- Dry pressure hull for the control section of an underwater vehicle. Salt water, 300 m (3.0 MPa). 20 a year.
- Datum: forward end, x aft, 90° is up. Length 755 mm between joint flanges of Ø196.6; neighbours are Ø205 outside.
- Each end takes a spigot 35 mm deep, with O-rings at 18 and 28.5 mm on lands of Ø188.5 and Ø186, and a Ø4 clocking pin at 90°, 8.5 mm in from the end.
- Lock rings take up 11 mm at each end: M199 x 1.5 forward; aft, a ring that turns freely on Ø199, kept by a 3 x 1.6 mm wire.
- Inside: a rack up to Ø185.7 slides in from aft. Three M3 screws hold its ring at x = 749.5, at 30°, 150° and 270°.
- Outside, M4 points: arrays at x = 132.5 and 472.5, at −25° and 205°; sail at 36.5 and 369.5, at 90°; anode at 472.5, at 270°.
- Ø14 sealed feed-throughs: x = 72.5 at −25° and 205°; x = 149.5 at 90°.

The tube must hold 3.0 MPa, take screws from outside without a leak path, and stay light enough to float. I turn it from one piece of 6061-T6, so there is no weld to soften the wall, then mill the holes, anodise and paint.

The wall is 5.5 mm in three bays, where hoop stress is 3.0 × 102.5 / 5.5 = 56 MPa. Under the screws it is 9.5 mm. The M4 holes are blind and 7.1 mm deep, which leaves 2.4 mm. The forward 170 mm stays thick because all three feed-throughs and three of the seven screws fall there; two belts of 16 mm take the other four. Ramps of 15 mm join bays and belts.

Each mouth opens to 191 mm before the two stepped lands, so the O-rings pass the clocking notch untouched. Sea pressure on the 188.5 mm seal pushes the end onto its flange with 84 kN. Over 1,404 mm² that is 60 MPa.

The part in CadQuery (millimetres):

```python
"""Control tube, built along z: z = 0 is its forward end, z runs aft as the brief's x, and +y is up (90 degrees).
Stations such as JOINTS run aft from the vehicle's nose tip; this tube begins at 1572.5."""

import math
import cadquery as cq

HULL_D = 205
HULL_R = HULL_D / 2
BAY_D, BELT_D, BELT_W, BAY_RAMP = 194, 186, 16, 15  # bays of wall 5.5, which collapse at about 90 bar, between belts of wall 9.5
JOINTS = (1570, 2330)
TOP, KEEL = 90, 270
LOCK_W = 27
LOCK_THREAD = 199
THREAD_EASE = 0.15  # each anodised thread is cut so far off its basic diameters; of a pair's 0.3 of play the coat takes 0.12
LOCK_MALE = LOCK_THREAD - THREAD_EASE
SWIVEL_D = 199
WIRE_AT = -9.8
WIRE_W = 3
WIRE_D = 197.5
WIRE_PLAY = 0.2
RING_SCREW_AT = -8
RING_SCREW_ANGLES = (30, 150, 270)
RING_SCREW_HOLE = 6
FLANGE_W = 5
NECK_L = (LOCK_W - FLANGE_W) / 2
NECK_RELIEF_W, NECK_RELIEF_D = 2.5, 196.8
MOUTH_D, LANDS, LAND_RAMP = 191, ((15, 188.5), (25.5, BELT_D)), 3.5  # each land's start and bore
SPIGOT_L = 37.5
PIN_FOOT = 90.2
KEY_ANGLE = TOP
NOTCH_W, NOTCH_L, NOTCH_FLARE = 4.1, 10.8, 2
MARK_D, MARK_DEPTH, MARK_AT, MARK_ANGLE = 5, 0.3, 20, 135  # dimples that face each other when two sections are clocked
BELT_TAP = 6
BELT_DRILL = 7.1
KEEL_BOND_D, KEEL_BOND_R = 10, HULL_R - 0.2  # a spot face, cut after coating, on which a toothed washer joins each tube to its anode
PLUG_D = 14
PLUG_LEAD_IN = 0.8
ARRAY_AT, ARRAY_ANGLES = 1595, (-25, 205)
ARRAY_LEAD = 50
ARRAY_SCREWS = (110, 450)
SAIL_AT = 1780
SAIL_SCREWS = (-171, 162)
SAIL_LEAD = -58
FRAME_T = 10
CONTROL_PITCH = 272
CONTROL_FRAMES = 3
RACK_END = JOINTS[1] - SPIGOT_L
RACK_L = (CONTROL_FRAMES - 1) * CONTROL_PITCH + FRAME_T
STEADY_T = 8
STEADY_AT = RACK_END - RACK_L - STEADY_T


def polar(r, angle):
    return r * math.cos(math.radians(angle)), r * math.sin(math.radians(angle))


def radial(z, angle, r=0):
    """A place on a round piece whose z points outward, and whose x runs along the piece."""
    return cq.Location(cq.Plane((*polar(r, angle), z), (0, 0, 1), (*polar(1, angle), 0)))


def turned(rows):
    """A piece turned about z, from the (z, diameter) rows of half its section."""
    return cq.Workplane("XZ").polyline([(d / 2, z) for z, d in rows]).close().revolve(360, (0, 0, 0), (0, 1, 0))


def band(z, width, bore, outer):
    """A plain ring or groove."""
    return cq.Workplane("XY", origin=(0, 0, z)).circle(outer / 2).circle(bore / 2).extrude(width)


def mirrored(rows, about):
    """The rows, followed by their mirror image about z = about."""
    return [*rows, *[(2 * about - z, d) for z, d in rows[::-1]]]


PITCH = {4: 0.7}


def bore(d, depth, above=0):
    """A flat-bottomed hole from z = above down to -depth."""
    return cq.Workplane("XY", origin=(0, 0, -depth)).circle(d / 2).extrude(depth + above)


def cut(piece, tool, places):
    """Takes the tool out of the piece at each place."""
    for place in places:
        piece = piece.cut(cq.Workplane(obj=tool.val().moved(place)))
    return piece


NECK = [(0, LOCK_MALE - 2), (1, LOCK_MALE), (NECK_L, LOCK_MALE), (NECK_L, HULL_D - 0.6), (NECK_L + 0.3, HULL_D)]
SWIVEL = [(0, SWIVEL_D - 1), (0.5, SWIVEL_D), (NECK_L, SWIVEL_D), *NECK[3:]]
SWIVEL_GROOVE = (WIRE_AT - WIRE_PLAY, WIRE_W + WIRE_PLAY, WIRE_D - WIRE_PLAY / 2)  # place from the joint's middle, width, floor
(OUTER_AT, OUTER_D), (INNER_AT, INNER_D) = LANDS
SOCKET = [(0, MOUTH_D + 1), (0.5, MOUTH_D), (OUTER_AT - LAND_RAMP, MOUTH_D), (OUTER_AT, OUTER_D), (INNER_AT - LAND_RAMP, OUTER_D), (INNER_AT, INNER_D)]
TUBE_FROM = JOINTS[0] + FLANGE_W / 2
TUBE_L = JOINTS[1] - JOINTS[0] - FLANGE_W
TUBE_LEADS = [(ARRAY_AT + ARRAY_LEAD, angle) for angle in ARRAY_ANGLES] + [(SAIL_AT + SAIL_LEAD, TOP)]
ARRAY_SCREW_PLACES = [(ARRAY_AT + x, angle) for angle in ARRAY_ANGLES for x in ARRAY_SCREWS]
SAIL_SCREW_PLACES = [(SAIL_AT + x, TOP) for x in SAIL_SCREWS]
KEEL_ANODE = (ARRAY_AT + ARRAY_SCREWS[1], KEEL)
TUBE_SCREWS = ARRAY_SCREW_PLACES + SAIL_SCREW_PLACES + [KEEL_ANODE]
LOBBY_END = STEADY_AT + STEADY_T / 2 + BELT_W / 2
BELTS = [SAIL_SCREW_PLACES[1][0], KEEL_ANODE[0]]


def bays():
    """Where the tube's wall is thin, from its forward end."""
    ends = [LOBBY_END, *[x + side * BELT_W / 2 for x in BELTS for side in (-1, 1)], RACK_END - 1]
    return [(a - TUBE_FROM, b - TUBE_FROM) for a, b in zip(ends[::2], ends[1::2])]


def bay_rows():
    return [row for a, b in bays() for row in ((a, BELT_D), (a + BAY_RAMP, BAY_D), (b - BAY_RAMP, BAY_D), (b, BELT_D))]


def key_notch():
    """The flared notch that takes a clocking pin; the section's end is at x = 0."""
    foot = cq.Workplane("XY", origin=(0, 0, PIN_FOOT))
    slot = foot.slot2D(2 * NOTCH_L, NOTCH_W).extrude(HULL_R - PIN_FOOT)
    flare = foot.polygon(4, NOTCH_W + 2 * NOTCH_FLARE).extrude(HULL_R - PIN_FOOT)
    return slot.union(flare)


def mark():
    return turned([(-MARK_DEPTH - 0.3 * MARK_D, 0), (-MARK_DEPTH, MARK_D), (1, MARK_D), (1, 0)])


def lead_hole():
    """A hole through the wall for a plug, with a lead-in of 45 degrees."""
    return turned([(-12, 0), (-12, PLUG_D), (-PLUG_LEAD_IN, PLUG_D), (1, PLUG_D + 2 * (PLUG_LEAD_IN + 1)), (1, 0)])


def at(places, r=HULL_R):
    return [radial(x - TUBE_FROM, angle, r) for x, angle in places]


def tube():
    ends, joint = mirrored(SOCKET, TUBE_L / 2), JOINTS[1] - TUBE_FROM
    outside = NECK + [(TUBE_L - z, d) for z, d in SWIVEL[::-1]]
    inside = ends[:len(SOCKET)] + bay_rows() + ends[len(SOCKET):]

    piece = turned(outside + inside[::-1])
    piece = piece.cut(band(NECK_L - NECK_RELIEF_W, NECK_RELIEF_W, NECK_RELIEF_D, HULL_D))
    piece = piece.cut(band(joint + SWIVEL_GROOVE[0], *SWIVEL_GROOVE[1:], HULL_D))
    piece = cut(piece, bore(RING_SCREW_HOLE, 10), [radial(joint + RING_SCREW_AT, angle, HULL_R) for angle in RING_SCREW_ANGLES])
    piece = cut(piece, key_notch(), [radial(z, KEY_ANGLE) for z in (0, TUBE_L)])
    piece = cut(piece, mark(), [radial(z, MARK_ANGLE, HULL_R) for z in (MARK_AT, TUBE_L - MARK_AT)])
    piece = cut(piece, bore(4, BELT_TAP, 1).union(bore(4 - PITCH[4], BELT_DRILL)), at(TUBE_SCREWS))
    piece = cut(piece, bore(KEEL_BOND_D, 0, 1), at([KEEL_ANODE], KEEL_BOND_R))
    return cut(piece, lead_hole(), at(TUBE_LEADS))


result = tube()
```
